- Forms a shoulder on a plain 10 mm stainless rod for a ball bearing's inner ring, in the casters of a robotic mower.
- Inner ring: 10 mm bore, 14.8 mm outside. The rubber seal beside it must not be touched.
- Beyond the shoulder the rod is straight for only 6 mm at the tighter of its two places on a caster, then it bends.
- The rod has a 3 mm cross hole, 3 mm from the ring's face, for a slotted spring pin 12 mm long.
- Thrust along the rod: 231 N in a shock.
- Mud, wet grass, fertiliser; it can't be reached for retightening.
- Four per mower, 32,000 a year.

With only 6 mm of straight rod, the collar takes all of it and has the 3 mm pin hole in its middle, with 1.5 mm of metal on each side. Pinned through the rod, it needs no tightening. The hollow pin has about 9 mm² in double shear, so 231 N gives some 26 MPa.

The outside is 14 mm, smaller than the inner ring's 14.8 mm, so the face bears on the ring and stays off the seal. It is also 2 mm more than the pin's length, which keeps both pin ends below the surface.

The bore is 10.05 mm: it slides on by hand and still sits square. The edges of both ends have a 0.3 mm chamfer. It is turned from stainless 303 bar, which machines cleanly and stands the wet next to the stainless rod.

CAD program (CadQuery, mm):

```python
"""Rod collar."""

import cadquery as cq

ROD_D = 10
COLLAR = 6
COLLAR_PIN = (3, 12, 0.6)  # ISO 8752: diameter, length and wall

COLLAR_D, COLLAR_BORE, COLLAR_EDGE = 14, ROD_D + 0.05, 0.3

pin_hole = (
    cq.Workplane("YZ", origin=(0, 0, COLLAR / 2))
    .circle(COLLAR_PIN[0] / 2)
    .extrude(COLLAR_D, both=True)
)

# slid on the rod and pinned, a shoulder for the bearing's inner ring
collar = (
    cq.Workplane("XY")
    .circle(COLLAR_D / 2)
    .circle(COLLAR_BORE / 2)
    .extrude(COLLAR)
    .edges("%CIRCLE")
    .chamfer(COLLAR_EDGE)
    .cut(pin_hole)
)

result = collar
```
